When a full spray tank of about 22 kg is lowered into a drone, its deep HDPE sump passes close to a plastic hose coupling and could land on it; this part leads the sump clear. Measure forward from the sump's front face in its final position, and up from a 3 mm deck plate that begins at 4 mm, is 92 mm wide there and may be drilled. The coupling's body starts at 33 mm, is 26 mm wide, or 52 mm over its two hose barbs, and 39 mm high, and the tank's shoulder comes down to 55 mm above the deck. Crews lower the tank by hand, often too far forward, with grit and spray about. One goes into each of 3,000 machines a year.

Acetal slides well on HDPE and doesn't mind the wet, so the ramp is moulded in it.

The top is 49 mm high, 10 mm above the coupling and 6 mm below the tank's shoulder. From there the face slopes back at about 32 degrees from upright, then drops almost straight to end 3 mm from the sump. A sump that comes down up to some 28 mm too far forward is thus moved back while it sinks, with no ledge to catch on. At 60 mm wide, the ramp shields the whole coupling.

The body is a 2.5 mm shell, open below and toward the coupling, so it moulds without thick lumps; its side walls carry the load down to the deck. Two feet, 3 mm thick, spread outward from the sides and take one M4 screw each, out of the sump's path.

The part in FreeCAD (millimetres):

```python
"""Tank runner. X is forward, with the sump's front face at x = 30; z is up from the deck's top."""

import math
import FreeCAD as App
import Part
from FreeCAD import Vector

DRAFT = 1
SHUT_OFF = 3
WALL, CORNER_R = 2.5, 1.2  # of mouldings, and of their inside corners
CLEAR = {3: 3.4, 4: 4.5, 5: 5.5, 6: 6.6, 8: 8.5}
RUNNER_PROFILE, RUNNER_Y, RUNNER_SCREWS = [(33, 0), (33.2, 10), (58, 49), (62.5, 49)], 30, [(48, -37), (48, 37)]  # over the lower deck
X = Vector(1, 0, 0)
Y = Vector(0, 1, 0)
Z = Vector(0, 0, 1)


def outline(points, r=0, inset=0):
    """A convex, anticlockwise polygon, moved in by inset; a third number gives a corner its own radius."""
    corners = [Vector(p[0], p[1], 0) for p in points]
    radii = [p[2] if len(p) > 2 else r for p in points]
    edges, first, last = [], None, None
    for k, corner in enumerate(corners):
        a = (corner - corners[k - 1]).normalize()
        b = (corners[(k + 1) % len(corners)] - corner).normalize()
        moved = corner + Z.cross(a + b) * (inset / (1 + a.dot(b)))
        radius = radii[k] - inset if radii[k] else 0
        half = a.getAngle(b) / 2
        start = moved - a * (radius * math.tan(half))
        end = moved + b * (radius * math.tan(half))
        if last is None:
            first = start
        else:
            edges.append(Part.LineSegment(last, start).toShape())
        if radius:
            middle = moved + (b - a).normalize() * (radius / math.cos(half) - radius)
            edges.append(Part.Arc(start, middle, end).toShape())
        last = end
    edges.append(Part.LineSegment(last, first).toShape())
    return Part.Wire(edges)


def side_prism(wire):
    """The outline stood up in XZ and drawn from y = -50 to 50."""
    face = Part.Face(wire.rotated(Vector(0, 0, 0), X, 90))
    return face.translated(Y * -50).extrude(Y * 100)


def runner_hull(inset=0):
    x0, (x1, top) = RUNNER_PROFILE[0][0], RUNNER_PROFILE[-1]
    low = RUNNER_Y - inset
    high = low - top * math.tan(math.radians(DRAFT))
    section = Part.makePolygon([Vector(0, -low, 0), Vector(0, low, 0), Vector(0, high, top), Vector(0, -high, top), Vector(0, -low, 0)])
    hull = Part.Face(section).extrude(X * (x1 + 15))
    side = outline([(x0 - 0.2, -10), (x1 + 20, -10), (x1 + 20, top), (*RUNNER_PROFILE[2], 5), (*RUNNER_PROFILE[1], 15)], inset=inset)
    hull = hull.common(side_prism(side)).removeSplitter().Solids[0]

    # the edges along both side walls, but not those at the bottom and the back
    rim = [e for e in hull.Edges
           if abs(e.CenterOfMass.y) > WALL and e.CenterOfMass.z > 0.1 and e.CenterOfMass.x < x1 + 14]
    hull = hull.makeFillet(CORNER_R + WALL - inset, rim)

    lean = math.tan(math.radians(SHUT_OFF))
    back = x1 + inset
    kept = outline([(0, -10), (back + 10 * lean, -10), (back - 60 * lean, 60), (0, 60)])
    return hull.common(side_prism(kept))


runner = runner_hull()
for x, y in RUNNER_SCREWS:
    yc = y - math.copysign(5, y)
    corners = [(x - 8, yc - 12), (x + 8, yc - 12), (x + 8, yc + 12), (x - 8, yc + 12)]
    foot = outline(corners, 6)
    head = outline(corners, 6, 3 * math.tan(math.radians(DRAFT))).translated(Z * 3)
    runner = runner.fuse(Part.makeLoft([foot, head], True, True)).removeSplitter().Solids[0]

    # where the lug's top and ends meet the side wall
    seam = [e for e in runner.Edges
            if 39 < e.CenterOfMass.x < 57
            and RUNNER_Y - 0.1 < math.copysign(1, y) * e.CenterOfMass.y < RUNNER_Y + 0.01
            and 0.1 < e.CenterOfMass.z < 3.1]
    runner = runner.makeFillet(CORNER_R, seam)

runner = runner.cut(runner_hull(WALL))
for x, y in RUNNER_SCREWS:
    runner = runner.cut(Part.makeCylinder(CLEAR[4] / 2, 3, Vector(x, y, 0)))

result = runner.removeSplitter()
Part.show(result)
```
